This part reaches forward from a robot's right column and carries the pivot of a monitor and keyboard arm.

Datum: the pivot's axis, at the top face; x outward, y rearward, z up, mm.

- Column face at x -47, from y 164 to 269. M6 threads behind it, under a 3 mm cover, at y 171 and 262, z -7.5 and -22.5.
- Pivot: a shoulder screw with a 13 mm long M10 thread, and a bearing washer 56 across on top.
- A hardened stop pin, 8 across, 24 long, stands at (0,19) and must rise 7 above the top face.
- The robot's moving leads reach x -16 at y 49. Keep 10 clear of them.
- Loads, downward: 150 N at (-48,-230), and the arm's 54 N at y -142.
- 300 a year, indoors, dark finish.

Strength is settled at the front column screws. The moment there is 150 x 0.401 + 54 x 0.313 = 77 N m. A bar 32 wide and 30 tall, less two 6.6 mm cross holes, has 3,115 mm³, so 25 MPa. That is low for 6061-T6, and the stiffness keeps the keyboard from bouncing.

The straight line to the pivot would cross the moving leads, so the bar bows outward. Its inner face runs through x 12 at y 80, and it passes the leads at about 18 mm. The bends have 10 mm inside radii.

The end widens to a disc of 28 mm radius, which supports the whole washer. It has an M10 thread 20 deep and a reamed 8 mm hole 17 deep, so the pin stands 7 mm proud.

A bow with flat top and bottom is milled from a block. The second set-up uses jaws cut to its shape. It is anodised black.

The model, in FreeCAD:

```python
"""Arm bracket. The origin is on the pivot's axis, 369.5 below the top face."""

import FreeCAD as App
import Part
from FreeCAD import Vector

LEFT = Vector(-1, 0, 0)
UP = Vector(0, 0, 1)
PITCH = {3: 0.5, 4: 0.7, 5: 0.8, 6: 1, 8: 1.25, 10: 1.5}  # ISO metric coarse
CORE = {3: 2.5, 4: 3.3, 5: 4.2, 6: 5, 8: 6.8, 10: 8.5}
CLEAR = {3: 3.4, 4: 4.5, 5: 5.5, 6: 6.6, 8: 9}
LEAD_IN = 0.4


def grid(xs, ys, zs=(0,)):
    return [(x, y, z) for x in xs for y in ys for z in zs]


def pair(half, middle=0):
    return (middle - half, middle + half)


HALF_W = 270
REAR = 619
COLUMN_T = 20
COLUMN_Y = 514
COLUMN_COVER_T = 3
COLUMN_OUT, COLUMN_MID = HALF_W + COLUMN_T, (COLUMN_Y + REAR) / 2
ARM, PIVOT_X = Vector(300, 350, 0), 40  # the pivot stands at x 340, y 350 in the robot's frame
PIVOT = ARM + Vector(PIVOT_X, 0, 0)
ARM_LOW = 339.5
ARM_TOP = 369.5
ARM_R = 28
ARM_W = 32
ARM_KNEE, ARM_BOW, ARM_END, ARM_BEND_R = 140, (12, 80), (-10, 0), 10  # the bracket's inner face, which bows out round the robot's moving leads
ARM_HOLES = grid([COLUMN_OUT], pair(45.5, COLUMN_MID), (347, 362))
STOP_R = 19
STOP_D = 8
STOP_SEAT = 17


def drilled(part, points, way, d, depth):
    """Holes that open toward way."""
    for p in points:
        part = part.cut(Part.makeCylinder(d / 2, depth, Vector(*p), way * -1))
    return part


def tapped(part, points, way, m, depth):
    """Blind threads, with the tap drill three pitches deeper."""
    part = drilled(part, points, way, CORE[m], depth + 3 * PITCH[m])
    return drilled(part, points, way, m, depth)


def reamed(part, points, way, d, depth):
    """A fit, with its lead-in chamfer."""
    part = drilled(part, points, way, d, depth)
    for p in points:
        part = part.cut(Part.makeCone(d / 2, d / 2 + LEAD_IN, LEAD_IN, Vector(*p) - way * LEAD_IN, way))
    return part


def corners(part, *points):
    """The upright edges nearest to the points."""
    upright = [e for e in part.Edges
               if len(e.Vertexes) == 2 and abs(e.Vertexes[0].Z - e.Vertexes[1].Z) > 1]
    return [min(upright, key=lambda e: e.CenterOfMass.distanceToPoint(p)) for p in points]


def folded(points, t, r, low, high):
    """A bent bar: one face follows the points, and the metal lies to their left."""
    p = [Vector(x, y, low) for x, y in points]
    ways = [(b - a).normalize() for a, b in zip(p, p[1:])]
    left = [Vector(-w.y, w.x, 0) for w in ways]
    other = [p[0] + left[0] * t]
    other += [q + (m + n) * (t / (1 + m.dot(n))) for q, m, n in zip(p[1:], left, left[1:])]
    other.append(p[-1] + left[-1] * t)
    section = Part.Face(Part.makePolygon(p + other[::-1] + [p[0]]))
    part = section.extrude(Vector(0, 0, high - low))
    for k, (a, b) in enumerate(zip(ways, ways[1:]), 1):
        inside, outside = (other[k], p[k]) if a.cross(b).z > 0 else (p[k], other[k])
        part = part.makeFillet(r, corners(part, inside))
        part = part.makeFillet(r + t, corners(part, outside))
    return part


root, pivot_y = COLUMN_OUT + COLUMN_COVER_T - PIVOT.x, PIVOT.y
bar = folded([(root, REAR - pivot_y), (root, ARM_KNEE), ARM_BOW, ARM_END], ARM_W, ARM_BEND_R, ARM_LOW, ARM_TOP)
boss = Part.makeCylinder(ARM_R, ARM_TOP - ARM_LOW, Vector(0, 0, ARM_LOW))
boss.rotate(Vector(0, 0, 0), UP, 60)  # puts the seam inside the bar
bracket = bar.fuse(boss).removeSplitter()
bracket = bracket.makeFillet(ARM_BEND_R, corners(bracket, Vector(0, ARM_R, ARM_LOW), Vector(ARM_R, 0, ARM_LOW)))
bracket = tapped(bracket, [(0, 0, ARM_TOP)], UP, 10, 20)
bracket = reamed(bracket, [(0, STOP_R, ARM_TOP)], UP, STOP_D, STOP_SEAT)
bracket = drilled(bracket, [(root, y - pivot_y, z) for _, y, z in ARM_HOLES], LEFT, CLEAR[6], ARM_W)

result = bracket
Part.show(result)
```
